- Carries a small servo motor in the roof of a robot's hollow arm and lets its belt be tensioned.
- Datum: the motor's axis and flange face, z = 0, level with the roof's underside. The belt pulls towards +x.
- Motor: 40 mm square, above the datum. Pilot 30 mm; four M4 screws on a 46 mm circle, put in from above through a 5.5 mm flange.
- Roof: a window 44 mm wide across the belt's direction, with four M4 threads at x = ±13, y = ±29, reached from below.
- The motor must move 2 mm each way along x.
- Two fixed posts, at y = ±29, start 29 mm from the axis, on the +x side.
- The belt pulls with 52 N at peak, 19 mm below the datum, plus its tension.
- Dry, enclosed. Build rate: 200 a year.

I want short, strong threads in a flat plate, so steel suits it: 5 mm S235, laser-cut, tapped and zinc-plated. An M4 x 10 screw passes the motor's flange and fills 4.5 mm of thread, without coming out below.

The plate is 42 x 72 mm. Across the belt it overlaps the 44 mm window by 14 mm on each side, where it clamps against the roof. Four slots, 4.5 mm wide, give the ±2 mm of travel along the belt. At full travel the plate's edge is 23 mm from the middle position, still 6 mm from the posts.

A 30.4 mm hole takes the motor's pilot with 0.2 mm all round. The shaft's exact place along x doesn't matter, because the belt's tension sets it.

The 52 N pull acts 19 mm below the roof, a moment of 1 N m. Even 100 N of belt tension on top makes that only 2.9 N m. The screws stand 26 mm apart along the belt, so two of them share 111 N, little beside the 2 kN or more with which each M4 clamps.

The part in CadQuery (millimetres):

```python
"""J4 motor plate; z = 0 is its underside, 5 below the motor's flange face."""

import cadquery as cq

CLEAR = {2.5: 2.9, 3: 3.4, 4: 4.5, 5: 5.5}

SMALL_PLATE = (42, 72, 5)
TENSION = 2
SMALL_POST_X, SMALL_POST_Y = 13, 29
FRAME40 = {"pilot": 30, "pcd": 46, "screw": 4}

frame = FRAME40
size = SMALL_PLATE

plate = cq.Workplane("XY").box(*size, centered=(True, True, False)).edges("|Z").fillet(3)

# Slots along x, in which a plate slides to tension its belt.
plate = (
    plate.faces(">Z").workplane(origin=(0, 0, 0))
    .rarray(2 * SMALL_POST_X, 2 * SMALL_POST_Y, 2, 2)
    .slot2D(2 * TENSION + CLEAR[4], CLEAR[4])
    .cutThruAll()
)

# pilot
plate = plate.faces(">Z").workplane(origin=(0, 0, 0)).hole(frame["pilot"] + 0.4)

# motor screws; threads are plain at their major diameter
plate = (
    plate.faces(">Z").workplane(origin=(0, 0, 0))
    .polarArray(frame["pcd"] / 2, 45, 360, 4)
    .hole(frame["screw"])
)

result = plate
```
